- Front ring and reflector of a drone's headlight; it also carries the lens and the LED board.
- Datum: the lamp's axis, and the front of the hull's end wall, z = 0, with +z forward.
- The end wall has a 12.6 mm hole and is up to 1.2 thick. It is split across the hole's middle, between an upper and a lower shell that close over the lamp.
- Room: 16.2 diameter in front of the wall, 13.8 behind it.
- Lens: 12.8 diameter with a flat rim behind, glued in from the front.
- LED board: 10 diameter, 0.8 thick, LED in the middle, two 1.1 mm holes 6.8 apart. It comes from behind.
- The ring shows and should look like bright metal. No screws.
- 400,000 a year.

The split wall can hold the lamp by itself, so the bezel has a groove round it: a 15 mm ring in front, a neck of 12.4 mm, and a 13.5 mm flange behind. The groove is 1.5 mm wide for the 1.2 mm wall. Laid in the lower shell, the lamp is trapped when the upper one closes.

A groove all round would lock in a mould that opens along the axis. This mould parts along the lamp's length instead, and a slide from the front forms the bore.

The bore is also the reflector. It widens from 5.8 mm at the LED to 10.4 mm below the lens, so that one slide can draw it. ABS plates well, and one chrome coat serves both the visible ring and the reflector.

The lens sits in a 13 mm recess, 0.5 mm deep. At the back, two tapered 0.9 mm pegs centre the board on the axis, where it is glued.

CAD program (OpenSCAD, mm):

```openscad
// Lamp bezel. Ring, groove for the shells' end wall, and the reflector behind it.

$fn = 96;

WALL = 1.2;  // lower shell
THIN = 1.0;  // rear flange, and the rim round the throat
GAP = 0.1;  // round the lens
LAMP_HOLE = 12.6;
BEZEL_R = 7.5;
BEZEL_H = 1.5;
BEZEL_ROUND = 0.6;
LENS_R = 6.4;
LENS_SEAT = 1;
THROAT_R = 2.9;
THROAT_AT = -5.3;
BOARD_T = 0.8;
LAMP_PEGS = [for (side = [1, -1]) [0, side * (THROAT_R + THIN / 2)]];  // centre the board
LAMP_PEG_D = 0.9;
LAMP_PEG_H = BOARD_T + 0.2;
LAMP_PEG_DRAFT = 6;
eps = 0.01;

neck = LAMP_HOLE / 2 - 0.08;
back = -WALL - 0.3;

// Ring, groove and reflector, as (radius, z)
module ring() {
    rotate_extrude()
        polygon(concat(
            [[LENS_R + GAP, BEZEL_H]],
            [for (a = [90:-5:0])
                [BEZEL_R - BEZEL_ROUND + BEZEL_ROUND * cos(a),
                 BEZEL_H - BEZEL_ROUND + BEZEL_ROUND * sin(a)]],
            [
                [BEZEL_R, 0.03],
                [neck, 0],
                [neck, back],
                [neck + 0.55, back - 0.02],
                [neck + 0.55, back - THIN],
                [neck - 0.8, back - THIN - 0.05],
                [THROAT_R + THIN, THROAT_AT],
                [THROAT_R, THROAT_AT],
                [neck - 1.4, back],
                [neck - 1, LENS_SEAT],
                [LENS_R + GAP, LENS_SEAT]
            ]
        ));
}

// A peg below the throat's rim, narrowing by its draft toward the tip
module peg() {
    translate([0, 0, THROAT_AT - LAMP_PEG_H])
        cylinder(h = LAMP_PEG_H + eps,
                 r1 = LAMP_PEG_D / 2 - LAMP_PEG_H * tan(LAMP_PEG_DRAFT),
                 r2 = LAMP_PEG_D / 2 + eps * tan(LAMP_PEG_DRAFT));
}

union() {
    ring();
    for (at = LAMP_PEGS)
        translate(at) peg();
}
```
